Flat aluminium tubes of 35 x 18 mm, with 2 mm walls and 2.5 mm outer corners, form the legs and back posts of a folding chair; six open ends per chair, four at the floor and two at the top, make 120,000 closures a year. Each tube has a 6 mm hole in the middle of one wide face, 12 mm from its end, and 7 mm is left between the tube's end and the floor. A foot carries up to 825 N, and the legs lean sideways by up to 5°, in the direction of the 35 mm side, while the chair is folded on stone or decking in all weather.

One plug can serve as foot and top cap if its head suits both. The head is 7 mm high and arched across the 35 mm side with a radius of 33 mm. A leaning leg rolls on the arch instead of standing on a corner, and at the top it sheds water.

The load passes from the head's rim into the tube's end. A hollow sleeve, 15 mm long with walls drafted from 1.7 to 1.1 mm, only locates it. The sleeve has 0.2 mm of clearance a side at the head, which its draft widens to 0.46 mm at the tip, and eight small crush ribs stand 0.04 mm proud of the bore to stop rattling.

A round barb, 5.2 mm across and 0.7 mm proud of the bore, snaps into the tube's hole, so no screw or glue is needed. UV-stabilised PP is tough enough to spring past the wall. The core runs up into the head and leaves a 2.5 mm crown; the barb needs a slide in the mould, which this volume pays for.

The model, in FreeCAD:

```python
"""Leg plug. Foot and post cap: an arched head on a hollow sleeve with eight crush ribs and a barb."""

import math

import FreeCAD as App
import Part
from FreeCAD import Vector

LEG_W, LEG_D, LEG_R = 35, 18, 2.5
WALL = 2  # of the tubes
DRAFT = 1
ROOT_R = 0.5
SLIP = 0.2  # between a spigot and its tube, a side
RIB_W, RIB_L, GRIP = 1.2, 8, 0.04  # crush ribs keep the plug from rattling; they stand GRIP proud of the tube's bore, a side
PLUG_H, PLUG_RIM, PLUG_EDGE = 7, 2, 1.5
PLUG_DEEP, PLUG_SKIN, PLUG_CROWN = 15, 1.6, 2.5
BARB_D, BARB_H = 5.2, 0.7  # the round barb that keeps a plug in
BARB_AT = 12


def rounded_rect(width, depth, radius, z):
    x, y = width / 2 - radius, depth / 2 - radius
    corners = [(x, y, 0), (-x, y, 90), (-x, -y, 180), (x, -y, 270)]
    arcs = [Part.makeCircle(radius, Vector(cx, cy, z), Vector(0, 0, 1), a, a + 90) for cx, cy, a in corners]
    edges = []
    for arc, following in zip(arcs, arcs[1:] + arcs[:1]):
        edges += [arc, Part.makeLine(arc.Vertexes[-1].Point, following.Vertexes[0].Point)]
    return Part.Wire(edges)


def drafted_block(width, depth, radius, z, height):
    inset = abs(height) * math.tan(math.radians(DRAFT))
    start = rounded_rect(width, depth, radius, z)
    end = rounded_rect(width - 2 * inset, depth - 2 * inset, radius - inset, z + height)
    return Part.makeLoft([start, end], True, True)


def cylinder_y(radius, z):
    return Part.makeCylinder(radius, 2 * LEG_D, Vector(0, -LEG_D, z), Vector(0, 1, 0))


def fillet_top(shape, radius):
    top = max(shape.Faces, key=lambda face: face.CenterOfMass.z)
    return shape.makeFillet(radius, top.Edges)


w, d = LEG_W - 2 * WALL, LEG_D - 2 * WALL
arch = ((LEG_W / 2) ** 2 + (PLUG_H - PLUG_RIM) ** 2) / (2 * (PLUG_H - PLUG_RIM))

hollow = drafted_block(w - 2 * PLUG_SKIN, d - 2 * PLUG_SKIN, PLUG_SKIN, -PLUG_DEEP, PLUG_DEEP + PLUG_H)
hollow = hollow.common(cylinder_y(arch - PLUG_CROWN, PLUG_H - arch))
hollow = fillet_top(hollow, 2 * ROOT_R)

profile = [(-BARB_H, -BARB_D / 2), (BARB_H, 0), (BARB_H, BARB_D), (-BARB_H, BARB_D)]
points = [Vector(-BARB_D, d / 2 + y, -BARB_AT + z) for y, z in profile]
barb = Part.Face(Part.makePolygon(points + points[:1])).extrude(Vector(2 * BARB_D, 0, 0))
barb = barb.common(cylinder_y(BARB_D / 2, -BARB_AT))

plug = drafted_block(LEG_W, LEG_D, LEG_R, 0, PLUG_H + 1)
plug = plug.common(cylinder_y(arch, PLUG_H - arch))
plug = fillet_top(plug, PLUG_EDGE)
spigot = drafted_block(w - 2 * SLIP, d - 2 * SLIP, PLUG_SKIN, 0, -PLUG_DEEP)
plug = plug.fuse(spigot)
for pitch_x, pitch_y in (w / 2, d + 2 * GRIP - RIB_W), (w + 2 * GRIP - RIB_W, d / 3):
    for x in (-pitch_x / 2, pitch_x / 2):
        for y in (-pitch_y / 2, pitch_y / 2):
            plug = plug.fuse(Part.makeCylinder(RIB_W / 2, RIB_L, Vector(x, y, -RIB_L)))

result = plug.fuse(barb).cut(hollow).removeSplitter()
Part.show(result)
```
